Each wound tooth of a 230 V motor stator needs insulation along both flanks, between a coil of 1.0 mm enamelled wire and the steel, and between that coil and its neighbour, which may belong to another phase. From the motor's axis the flank runs from radius 25 at the shoe to 34.5 at the yoke, 3 mm off the tooth's centre line; the slot's middle lies at 15 degrees, the steel is 76 long, and a plastic cap at each end carries the flank on flat for 2.5 mm before it rounds over. The winding is varnished and may reach 120 °C, the coil goes on after the insulation, and 480,000 pieces are needed a year.

Every tenth of a millimetre here is taken from the copper, so I use film rather than a moulded wall. Polyester 0.25 thick stands about 130 °C. It is cut on a steel-rule die and creased hot over a form, with inside radii of 0.25.

One strip covers shoe, flank and yoke, and has a flap at each end. The flaps fold over the finished coil and lap by 3 mm, so no straight path is left to the next phase. Both lie on this side of the slot's middle, with 0.05 to spare, and the wire starts 0.6 from it.

The strip is 76 + 2 × 2.5 = 81 long. It uses all the flat of the end caps as creepage distance, and stops before their rounding would lift it.

CAD program (FreeCAD, mm):

```python
"""Slot liner. Lines one flank of a tooth; once the coil is wound, its flaps are folded over it, to shut it off from the iron and from the next phase."""

import math
import FreeCAD as App
import Part
from FreeCAD import Vector

SLOTS = 12
STACK_L = 76
YOKE_AT = 34.5
TOOTH_W = 6
SHOE_AT = 25
LINER_T, LINER_R, LINER_GAP = 0.25, 0.25, 0.05  # polyester film, folded right round each side of a coil
LINER_OVER, LINER_LAP = 2.5, 3  # creepage to the iron: past each end of the pack, and where the two flaps lap
SLOT_ANGLE = 360 / SLOTS


def lean(height, angle):
    return height * math.tan(math.radians(angle))


def nearest(shape, x, y):
    return min(shape.Edges, key=lambda e: e.CenterOfMass.distanceToPoint(Vector(x, y, 0)))


LINER_L = STACK_L + 2 * LINER_OVER
COIL_LANE = 2 * (LINER_GAP + LINER_T)  # from the slot's middle to the wire: the two flaps


def slot_side(x, inset):
    """The point at x that lies so far from the slot's middle."""
    return x, lean(x, SLOT_ANGLE / 2) - inset / math.cos(math.radians(SLOT_ANGLE / 2))


def liner_line(inset=0):
    """The film's outside, or with an inset its inside: short flap, shoe, flank, yoke, long flap."""
    shoe, yoke, flank, tip = SHOE_AT + inset, YOKE_AT - inset, TOOTH_W / 2 + inset, SHOE_AT + 1
    skew = inset * math.sin(math.radians(SLOT_ANGLE / 2))
    short, long = LINER_GAP + inset, COIL_LANE - LINER_T + inset
    return [slot_side(tip + LINER_LAP + skew, short), slot_side(shoe, short), (shoe, flank), (yoke, flank), slot_side(yoke, long), slot_side(tip + skew, long)]


outside, inside = liner_line(), liner_line(LINER_T)
points = [Vector(x, y, -LINER_L / 2) for x, y in outside + inside[::-1]]
section = Part.Face(Part.makePolygon(points + points[:1]))
liner = section.extrude(Vector(0, 0, LINER_L))
for line, radius in ((inside, LINER_R), (outside, LINER_R + LINER_T)):
    liner = liner.makeFillet(radius, [nearest(liner, *corner) for corner in line[1:-1]])

result = liner
Part.show(result)
```
